Please design a cover for the service openings in the back of a machine column. It keeps sack dust out and fingers away from a moving drive, and comes off for rope or cylinder changes.

Datum is the centre of the opening, which is 115 mm wide and 440 mm high with a scalloped edge. The column's wall is flat for 100 mm to either side of the centre. It has M5 threads at x ±78 mm, at heights −200, 0 and +200 mm; the screw heads are 9.5 mm across. At one of the two openings an air unit's bracket begins 253 mm below the centre. There is no load beyond a knock. We need 300 a year.

A flat sheet does this job, because the wall is flat and the load is only a knock. I use 2 mm DC01, laser-cut and powder-coated, with no bends.

The outline is 180 x 480 mm. It overlaps the opening by 32.5 mm at each side and 20 mm at top and bottom, and leaves 12 mm from the screw centres to the side edges. It stays on the flat of the wall and ends 13 mm above the air unit's bracket, so one cover fits both openings.

The six holes are 6 mm for M5 screws. That millimetre of play takes up the scatter of threads drilled along a long tube, and the 9.5 mm heads still cover the holes. Corners have a 6 mm radius, so they don't catch hands or cloths.

The part in OpenSCAD (millimetres):

```openscad
// Service cover.

$fn = 96;

m5_clear = 5.5;
cover_w = 180;
cover_h = 480;
cover_t = 2;
cover_r = 6;
cover_screws = [for (x = [-78, 78], y = [-200, 0, 200]) [x, y]];

module holes(d, places) {
    for (p = places)
        translate(p)
            circle(d = d);
}

linear_extrude(height = cover_t)
    difference() {
        offset(r = cover_r)
            square([cover_w - 2 * cover_r, cover_h - 2 * cover_r], center = true);
        holes(m5_clear + 0.5, cover_screws);
    }
```
